Design the turning part of a robot shoulder. Distances run along its axis from the shoulder centre; angles run anticlockwise from three o'clock, seen from the rear with the arm hanging.

Two ball bearings carry it, 34.925 mm bore and 3.97 mm wide, flush with the ends of a housing from 44.5 to 89 mm. The housing's bore is 41.2 mm, and the part is pushed in from the front. A 9 mm GT belt of 2 mm pitch drives it at 76.25 mm, four times slower than a 15-tooth pulley, with up to 58 N.

A yoke sits against its front at 21 mm, with a 12 mm centring bore and four M2.5 screws on a 12.6 mm radius, at 35°, 145°, 215° and 325°. It is 24 mm high, and the wires pass above and below it. Inside goes a gearmotor, 22 × 58 mm, face at 25 mm, 8 mm pilot, three M2 screws on a 17 mm circle. Three wire pairs of 1.4 mm and a 1 mm ribbon pass from end to end.

The rear end carries a circuit board on two M2 screws, 15.8 mm from the axis, at 34.7° and 214.7°. A 2 mm stop pin stands out radially at 39.5 mm, at 180°. Two a year.

Four times 15 teeth is 60, which makes the belt track 37.7 mm across, small enough for the housing's bore. I cut the grooves into the cylinder itself; a separate ring would take wall thickness and need fixing.

The bore is 28 mm, leaving 3 mm round the motor for the wires. They leave through two curved slots, 2.5 mm wide, in the 4 mm front wall. That wall also holds the motor's screws and the yoke's threads, and a short 11.96 mm pilot centres the yoke.

The front is 34.8 mm, so its bearing slides over it to a 34.94 mm journal. Both bearings stop against a 36 mm waist. The groove roots lie at 36.2 mm, so the hob runs out over the waist without touching it.

Aluminium 6061-T6 keeps it light and takes the small threads. The grooves are hobbed in a collar, then their tops and both journals are turned in one chucking, so the belt runs true to the bearings.

The part in FreeCAD (millimetres):

```python
"""Cylinder."""

import math
import FreeCAD as App
import Part
from FreeCAD import Vector

INCH = 25.4
EDGE = 0.3  # lead-in on seats, spigots and shaft ends
SLIP = 0.03
SEAT_IN_METAL = 0.012
PITCH = {1.6: 0.35, 2: 0.4, 2.5: 0.45, 3: 0.5}
TAP_DRILL = {1.6: 1.25, 2: 1.6, 2.5: 2.05, 3: 2.5}
THREAD_DEPTH = {1.6: 5.5, 2: 5, 2.5: 6.5, 3: 7}  # of blind holes
CLEARANCE = {1.6: 1.8, 2: 2.2, 2.5: 2.7, 3: 3.4}
COUNTERBORE = {1.6: 3.3, 2: 4.2, 2.5: 4.8}
POINT = 0.3  # length of a drill's point, in diameters
DRUM_BEARING = (1.375 * INCH, 1.625 * INCH, 5 / 32 * INCH)
PINION_BEARING = (8, 12, 3.5, 13.6, 0.8)  # MF128
JOURNAL = DRUM_BEARING[0] + SEAT_IN_METAL
JOURNAL_L = DRUM_BEARING[2]
PINION_SEAT = PINION_BEARING[1] - SEAT_IN_METAL
ABDUCTION_MOTOR = dict(pilot=8, circle=17, screws=3)
BOARD_HOLES = [(13, 9), (-13, -9)]
HOUSING_X = (44.5, 89)
LUG_PIN = 2
LUG_X = 39.5
LUG_ROOT = 14.5
BELT_PITCH = 2
BELT_LINE = 0.254
TRACK_TEETH = 60
TRACK_X, GROOVE_R, GROOVE_DEPTH, GROOVE_FLARE, GROOVE_TIP_R = (71.5, 81), 0.58, 0.76, 20, 0.15
TRACK_D = round(TRACK_TEETH * BELT_PITCH / math.pi - 2 * BELT_LINE, 2)
DRUM_D, DRUM_BORE, DRUM_WAIST, DRUM_FRONT, DRUM_WALL, DRUM_PILOT, DRUM_PILOT_L = 34.8, 28, 36, 21, 4, PINION_SEAT, 1.2
WIRE_SLOT_R, WIRE_SLOT_W, WIRE_SLOT_ANGLE = 12.7, 2.5, 30
YOKE_SCREW_R, YOKE_SCREW_ANGLE, YOKE_SCREW_RECESS, MOTOR_SCREW_RECESS = 12.6, 35, 2.6, 2.1
YOKE_BASE = 16


def polar(radius, angle):
    return radius * math.cos(math.radians(angle)), radius * math.sin(math.radians(angle))


def arc(start, middle, end):
    return Part.Arc(start, middle, end).toShape()


def line(start, end):
    return Part.LineSegment(start, end).toShape()


def spot(origin, normal):
    """A place on a face, with z pointing out of the work."""
    return App.Placement(Vector(*origin), App.Rotation(Vector(0, 0, 1), normal))


PX = Vector(1, 0, 0)
NX = Vector(-1, 0, 0)
NY = Vector(0, -1, 0)
LUG_SPOT = spot((LUG_X, -LUG_ROOT - DRUM_WALL, 0), NY)
ABDUCTION_SCREWS = [spot((DRUM_FRONT + MOTOR_SCREW_RECESS, *polar(ABDUCTION_MOTOR["circle"] / 2, 360 * k / ABDUCTION_MOTOR["screws"])), NX)
                    for k in range(ABDUCTION_MOTOR["screws"])]
YOKE_SCREWS = [spot((YOKE_BASE + YOKE_SCREW_RECESS, *polar(YOKE_SCREW_R, half + side * YOKE_SCREW_ANGLE)), NX) for half in (0, 180) for side in (1, -1)]
BOARD_SCREWS = [spot((HOUSING_X[1], y, z), PX) for y, z in BOARD_HOLES]
DRUM_NOSE = [(DRUM_PILOT - SLIP - 2 * EDGE, DRUM_FRONT - DRUM_PILOT_L), (DRUM_PILOT - SLIP, DRUM_FRONT - DRUM_PILOT_L + EDGE), (DRUM_PILOT - SLIP, DRUM_FRONT),
             (DRUM_D - 2 * EDGE, DRUM_FRONT), (DRUM_D, DRUM_FRONT + EDGE), (DRUM_D, HOUSING_X[0] - 0.5)]
DRUM_FRONT_SEAT = [(JOURNAL, HOUSING_X[0]), (JOURNAL, HOUSING_X[0] + JOURNAL_L), (DRUM_WAIST, HOUSING_X[0] + JOURNAL_L)]
DRUM_REAR_SEAT = [(DRUM_WAIST, HOUSING_X[1] - JOURNAL_L), (JOURNAL, HOUSING_X[1] - JOURNAL_L),
                  (JOURNAL, HOUSING_X[1] - EDGE), (JOURNAL - 2 * EDGE, HOUSING_X[1])]
DRUM_INSIDE = [(DRUM_BORE, HOUSING_X[1]), (DRUM_BORE, DRUM_FRONT + DRUM_WALL), (ABDUCTION_MOTOR["pilot"], DRUM_FRONT + DRUM_WALL), (ABDUCTION_MOTOR["pilot"], DRUM_FRONT - DRUM_PILOT_L)]


def half_section(outline, axis="Z"):
    """The face that is revolved for a turned outline."""
    if axis == "X":
        points = [Vector(h, d / 2, 0) for d, h in outline]
    else:
        points = [Vector(d / 2, 0, h) for d, h in outline]
    return Part.Face(Part.makePolygon(points + points[:1]))


def solid_bar(outline):
    return [(0, outline[0][1]), *outline, (0, outline[-1][1])]


def hole_tool(outline):
    section = half_section(solid_bar(outline) if outline[-1][0] else [(0, outline[0][1]), *outline])
    return section.revolve(Vector(0, 0, 0), Vector(0, 0, 1), 360)


def tapped(m):
    """A blind thread; the drill goes three pitches deeper."""
    core, depth = TAP_DRILL[m], THREAD_DEPTH[m]
    floor = depth + 3 * PITCH[m]
    return hole_tool([(m, 0), (m, -depth), (core, -depth), (core, -floor), (0, -floor - POINT * core)])


def through(d, depth):
    return hole_tool([(d, 0), (d, -depth)])


def counterbored(m, depth, recess):
    return hole_tool([(COUNTERBORE[m], recess), (COUNTERBORE[m], 0), (CLEARANCE[m], 0), (CLEARANCE[m], -depth)])


def belt_wheel(d, teeth):
    """The section of a 2 mm GT pulley: grooves with a round root, and flanks that flare out to rounded tips."""
    along = Vector(0, *polar(1, GROOVE_FLARE))
    across = Vector(0, *polar(1, 90 + GROOVE_FLARE))
    root = Vector(0, d / 2 - GROOVE_DEPTH + GROOVE_R, 0)
    foot = root + across * GROOVE_R

    # the tip's rounding touches the flank and the outside of the wheel
    reach = d / 2 - GROOVE_TIP_R
    offset = root.dot(across) + GROOVE_R + GROOVE_TIP_R
    centre = across * offset + along * math.sqrt(reach ** 2 - offset ** 2)
    outward = centre * (1 / reach)
    flank_end = centre - across * GROOVE_TIP_R
    tip_middle = centre + (outward - across).normalize() * GROOVE_TIP_R
    tip = outward * (d / 2)

    def other(p):
        return Vector(0, p.y, -p.z)

    next_tip = App.Rotation(PX, 360 / teeth).multVec(other(tip))
    tooth = [
        arc(other(tip), other(tip_middle), other(flank_end)),
        line(other(flank_end), other(foot)),
        arc(other(foot), Vector(0, d / 2 - GROOVE_DEPTH, 0), foot),
        line(foot, flank_end),
        arc(flank_end, tip_middle, tip),
        arc(tip, Vector(0, *polar(d / 2, 180 / teeth)), next_tip),
    ]
    edges = [e.rotated(Vector(0, 0, 0), PX, 360 * k / teeth) for k in range(teeth) for e in tooth]
    return Part.Face(Part.Wire(edges))


def wire_slot(middle):
    """A slot along an arc, with round ends."""
    start, end = middle - WIRE_SLOT_ANGLE / 2, middle + WIRE_SLOT_ANGLE / 2
    inner, outer = WIRE_SLOT_R - WIRE_SLOT_W / 2, WIRE_SLOT_R + WIRE_SLOT_W / 2

    def at(radius, angle):
        return Vector(DRUM_FRONT, *polar(radius, angle))

    start_cap = at(WIRE_SLOT_R, start) + Vector(0, *polar(WIRE_SLOT_W / 2, start - 90))
    end_cap = at(WIRE_SLOT_R, end) + Vector(0, *polar(WIRE_SLOT_W / 2, end + 90))
    outline = Part.Wire([
        arc(at(outer, start), at(outer, middle), at(outer, end)),
        arc(at(outer, end), end_cap, at(inner, end)),
        arc(at(inner, end), at(inner, middle), at(inner, start)),
        arc(at(inner, start), start_cap, at(outer, start)),
    ])
    return Part.Face(outline).extrude(PX * DRUM_WALL)


drum = half_section(solid_bar(DRUM_NOSE + DRUM_FRONT_SEAT + DRUM_REAR_SEAT), "X").revolve(Vector(0, 0, 0), PX, 360)
track = belt_wheel(TRACK_D, TRACK_TEETH).extrude(PX * (TRACK_X[1] - TRACK_X[0])).translated(PX * TRACK_X[0])
drum = drum.fuse(track).removeSplitter()
drum = drum.cut(half_section(solid_bar(DRUM_INSIDE), "X").revolve(Vector(0, 0, 0), PX, 360))

for middle in (90, 270):
    drum = drum.cut(wire_slot(middle))

holes = [(counterbored(2, DRUM_WALL, DRUM_WALL), place) for place in ABDUCTION_SCREWS]
holes += [(through(2.5, 2 * DRUM_WALL), place) for place in YOKE_SCREWS]
holes += [(tapped(2), place) for place in BOARD_SCREWS]
holes += [(through(LUG_PIN, 2 * DRUM_WALL), LUG_SPOT)]
for tool, place in holes:
    drum = drum.cut(tool.transformed(place.toMatrix()))

result = drum
Part.show(result)
```
